One long side of a welded track section, 3,000 mm long, needs a beam that carries a robot carriage's rail on its outer face and a gear rack along its top; we need 60 a year. Measured from the section's left end and the beam's underside, end plates close it at 25 and 2,975 mm, feet hold it at 270, 1,500 and 2,730, M12 rail screws enter at height 203 every 125 mm from 75 on, six M10 splice screws enter at 2,890, 2,920 and 2,950 at heights 32 and 88, and M8 rack threads run on into the top every 125 mm, 29 mm inward of its centre line. Rail and rack lie on bars welded to the beam, 6 mm thick under the rail and 12 mm under the rack, with a shoulder for the rail to stand on and one for the rack's back. Up to 25 kN can stand between two feet, the rail must not sink more than 0.2 mm, and there is room for 110 mm of width and 255 mm of height.

Stiffness and threads decide this beam. I take S355 hollow section, 100 × 250 with a 12 mm wall, sawn to 2,950 mm so that it fits between the end plates.

With 25 kN in the middle of the 1,230 mm span, the moment is 7.7 kN m. That gives under 20 MPa at the drilled section and about 0.08 mm of sag in bending. Shear adds 0.02 mm, and the twist from the rail's load, 71 mm outside the beam's centre, another 0.015 mm. The rail sinks about 0.12 mm in all, inside 0.2.

The wall is as thick as an M12 screw, so the rail screws get one diameter of thread without nuts inside a closed tube. All holes are tapped right through the wall. They are drilled once the section is welded, because welding would pull a finished row out of line.

Beside the rail and rack screws runs a row of M6 threads every 150 mm. They take clamps that press rail and rack against their shoulders while the main screws are tightened.

The part in FreeCAD (millimetres):

```python
"""Near beam left. x runs from the section's left end, z = 0 is the floor, 12 mm below the beam's underside, and the outer face looks to -y."""

import FreeCAD as App
import Part
from FreeCAD import Vector

SHORT = 3000
BED_HALF = 395
BED_Z = 12
BEAM_W, BEAM_H, BEAM_R = 100, 250, 14
BEAM_WALL = 12
END_T = 25
BEAM_Y = BED_HALF - BEAM_W / 2
SPLICE_Z = 72
SPLICE_XS, SPLICE_ZS = (50, 80, 110), (-28, 28)
HOLE_PITCH, FIRST_HOLE, CLAMP_PITCH = 125, 75, 150
RAIL_H = 50
RAIL_Z = 215
RACK_BACK = -330
RACK_HOLE = 14


def grid(us, vs):
    return [(u, v) for u in us for v in vs]


def row(length, pitch=HOLE_PITCH):
    return range(FIRST_HOLE, length - END_T, pitch)


def oblong(w, h, r, inset=0):
    """A bar along x with rounded long edges, inset from the beam's outside."""
    bar = Part.makeBox(SHORT - 2 * END_T, w, h, Vector(END_T, -w / 2, BED_Z + inset))
    return bar.makeFillet(r, [e for e in bar.Edges if e.BoundBox.XLength > 1])


def outside_holes(points, d):
    """Holes through the outer wall; points are x and z."""
    return [Part.makeCylinder(d / 2, BEAM_WALL + 2, Vector(x, -BEAM_W / 2 - 1, z), Vector(0, 1, 0)) for x, z in points]


def top_holes(points, d):
    """Holes through the top wall; points are x and y."""
    return [Part.makeCylinder(d / 2, BEAM_WALL + 2, Vector(x, y, BED_Z + BEAM_H + 1), Vector(0, 0, -1)) for x, y in points]


beam = oblong(BEAM_W, BEAM_H, BEAM_R)
beam = beam.cut(oblong(BEAM_W - 2 * BEAM_WALL, BEAM_H - 2 * BEAM_WALL, BEAM_R - BEAM_WALL, BEAM_WALL))

# rail
holes = outside_holes(grid(row(SHORT), [RAIL_Z]), 12)
# setting clamps
holes += outside_holes(grid(row(SHORT, CLAMP_PITCH), [RAIL_Z + RAIL_H / 2 + 6]), 6)
# splice
holes += outside_holes(grid([SHORT - x for x in SPLICE_XS], [SPLICE_Z + z for z in SPLICE_ZS]), 10)
# under rack
holes += top_holes(grid(row(SHORT), [RACK_BACK + RACK_HOLE + BEAM_Y]), 8)
# under the rack's setting clamps
holes += top_holes(grid(row(SHORT, CLAMP_PITCH), [RACK_BACK - 10 + BEAM_Y]), 6)

result = beam.cut(holes)
Part.show(result)
```
